A loader's rear axle rocks on two hollow trunnions, one at each end of its cradle, and each trunnion needs a wall in the frame to hold it. The wall spans 860 mm between the side plates. Measured from the rocking axis, the frame's underside is 406 mm below and a deck plate lies 240 mm above. The trunnion has a seat of 179.96 mm diameter and a flange 270 mm across and 25 mm thick, held by eight M16 × 60 bolts on a 230 mm circle. It reaches through the wall toward the cradle, whose bush bears on it 82 mm from the flange's seating face. Both trunnions must share one axis. Shocks press 185 kN down on each, and traction pushes up to 110 kN along the axis. Yearly need: 300.

Thrust along the axis is the harder load, since it bends the wall out of its plane. Taking 220 mm of plate beside the seat, fixed at both sides, 110 kN × 860 mm / 8 = 11.8 kNm. At 40 mm thick that gives 201 MPa, within S355. The downward 185 kN presses on 180 × 40 mm of seat with only 26 MPa. But it acts 62 mm from the middle of the wall's thickness, and this couple of 11.5 kNm pushes the plate above the seat one way and the plate below it the other. With 150 mm of plate on each side, their middles 330 mm apart, each takes 35 kN; 35 kN × 860 mm / 8 = 3.8 kNm, which adds 94 MPa. Both loads together give 295 MPa, against a yield strength of 345 MPa for S355 at this thickness.

The wall is plasma-cut, 860 × 646 mm, and fills the room from the frame's underside to the deck, so it can be welded along both sides and its top edge. Eight M16 threads go right through; the bolts use 35 of the 40 mm.

Welding pulls the frame, so the 180 mm seat is finished afterwards, in line with its partner. Four 7 mm holes hold the plate in the milling fixture.

CAD program (CadQuery, mm):

```python
"""Cross member."""

import cadquery as cq

TYRE_R = 825
AXLE_Z = TYRE_R
HINGE_LOW = 550
FORK_GAP = 132
FORK_L = 80
FORK_Y = (FORK_GAP + FORK_L) / 2
TRUNNION_D = 180
TRUNNION_PCD = 230
FIXTURE_HOLES = [(x, y) for x in (-330, 330) for y in (-300, 150)]
FRAME_IN = 430
PLATE_T = 50
CROSS_T = 40
KEEL_Z = HINGE_LOW - FORK_Y - PLATE_T / 2
CROSS_TOP = 240

result = (
    cq.Workplane("XY", origin=(0, KEEL_Z - AXLE_Z, 0))
    .box(2 * FRAME_IN, CROSS_TOP - (KEEL_Z - AXLE_Z), CROSS_T, centered=(True, False, True))
    .faces(">Z")
    .workplane(origin=(0, 0, 0))
    .hole(TRUNNION_D)
    .polarArray(TRUNNION_PCD / 2, 0, 360, 8)
    .hole(16)
    .pushPoints(FIXTURE_HOLES)
    .hole(7)
)
```
